- Job: in an 80 A breaker, holds a sprung latch until a bimetal or a solenoid's striker turns the lever; then lets it fall.
- Datum: axis of a fixed 2 mm shaft, contacts closed; x right, y up, z along the shaft from the contact arm's middle plane. The arm is 2 thick.
- Latch: z 2.4 to 4.6, pivot at (4.3, 9.0). Its nose rests 7.66 from the shaft, on a line 14.3° left of upright, and passes that line by 0.37. It presses toward the shaft with about 4 N. Its hub, radius 2.2, rises to z 5.4.
- Striker: 4.4 mm head on the line y -6.5, z 0, coming from the left. Its face rests at x -2.65 and travels 2.8.
- Bimetal: at (8.2, 8.2), z 5.6 to 7, moving left.
- Return spring: 3 outside, 2.6 inside, 4.3 long, 6.2 from the shaft, left of the latch line; its far end sits on a lug that also offers a stop, its underside, 4.6 from the shaft along the latch line.
- Carrier: bears the latch's pivot and the lug, and turns about the shaft together with the lever, 25.7° anticlockwise to switch off.
- Case wall at z 7.4, with a boss of radius 2.3 round the shaft that comes down to z 4.8. 300,000 a year.

Three inputs at three heights meet on one shaft, so this is a stepped moulding in glass-filled PA6 V0, with a 2.1 mm bore.

The catch is square to the radius, and the latch presses almost through the shaft. Its 4 N therefore hardly turns the lever, and a light spring can hold it. The overlap is 0.67 mm, which a turn of about 5 degrees clears.

The lower arm ends in a round pad that reaches down to z 1.2, where the rim of the striker's head meets it. For the bimetal, a post of 1.2 mm radius rises at the right of the shaft and carries a feeler at z 5.6 to 7.2. At that height it passes over the latch's hub, which ends at 5.4.

A nib centres the return spring, and a fourth arm, the longest, stops under the lug. The hub reaches down to 0.1 mm from the contact arm and so keeps the lever at its height.

The model, in build123d:

```python
"""Trip lever. Drawn as it lies when switched off, 25.7 degrees anticlockwise from the brief's datum. The catch is square to the radius, so the latch's load doesn't turn it."""

from math import cos, radians
from build123d import *

PLAY = 0.1
FLOOR = 7.4  # inside of the side walls
PIN_D = 2
THROW_R = 10  # from the main shaft to the pivot pin
CLOSED = 25.7
LATCH_ANGLE = 220
LEVER_Z, LEVER_T, ARM_T = 2.4, 2.2, 2
CATCH_ANGLE, TRIP_SPRING_AT, TRIP_SPRING_X = LATCH_ANGLE - 180, 6.2, (-6.2, -1.9)
PADDLE, PADDLE_R, ELBOW, ELBOW_R, FEELER = (-1, -6.5), 1.1, (6.2, 0.7), 1.2, (6.5, 8.2)


def turned(point, angle, about=(0, 0)):
    return Vector(about) + Vector(point).rotate(Axis.Z, angle)


def rounded(points):
    """A face through the points; a third number rounds that corner."""
    face = Face(Wire.make_polygon([p[:2] for p in points]))
    for x, y, radius in (p for p in points if len(p) == 3):
        face = face.fillet_2d(radius, [face.vertices().sort_by_distance((x, y))[0]])
    return face if face.normal_at().Z > 0 else -face


def level(z):
    return Plane.XY.offset(z)


def bar(a, b, width, mode=Mode.ADD):
    SlotCenterPoint((Vector(a) + Vector(b)) / 2, b, width, mode=mode)


def spring_nib(x):
    with Locations(Rot(Z=CATCH_ANGLE) * Pos(x, TRIP_SPRING_AT, LEVER_Z + LEVER_T / 2)):
        Box(1.8, 1.4, 1.6)


top = THROW_R * cos(radians(CATCH_ANGLE)) - 0.05
paddle, elbow, feeler = (turned(p, CLOSED) for p in (PADDLE, ELBOW, FEELER))
catch = [(1.2, 0), (1.2, 1.8), (0.3, 3.4), (0.3, top), (TRIP_SPRING_X[1], top, 0.3), (TRIP_SPRING_X[1], 0)]
with BuildPart() as lever:
    with BuildSketch(level(LEVER_Z)):
        Circle(2.2)
        add(Rot(Z=CATCH_ANGLE) * rounded(catch))
        bar((0, 0), paddle, 2 * PADDLE_R)
        bar((0.5, -0.6), elbow, 2.2)
        bar((0, 0), turned((TRIP_SPRING_X[0] - 0.7, TRIP_SPRING_AT - 2.45), CATCH_ANGLE), 1.6)  # stops on the carrier's lug
        with Locations(elbow):
            Circle(ELBOW_R)
    extrude(amount=LEVER_T)
    spring_nib(TRIP_SPRING_X[1])
    with BuildSketch(level(LEVER_Z)):
        Circle(1.9)
    extrude(amount=ARM_T / 2 + PLAY - LEVER_Z)
    with BuildSketch(level(LEVER_Z)), Locations(paddle):  # the striker hits it
        Circle(PADDLE_R - 0.05)
    extrude(amount=ARM_T / 2 + 2 * PLAY - LEVER_Z)
    with BuildSketch(level(LEVER_Z + LEVER_T)), Locations(elbow):
        Circle(ELBOW_R)
    extrude(amount=FLOOR - 0.2 - LEVER_Z - LEVER_T)
    with BuildSketch(level(FLOOR - 0.2)):  # the bimetal pushes it
        bar(elbow, feeler, 1.8)
    extrude(amount=-1.6)
    Hole(PIN_D / 2 + 0.05)

result = lever.part
```
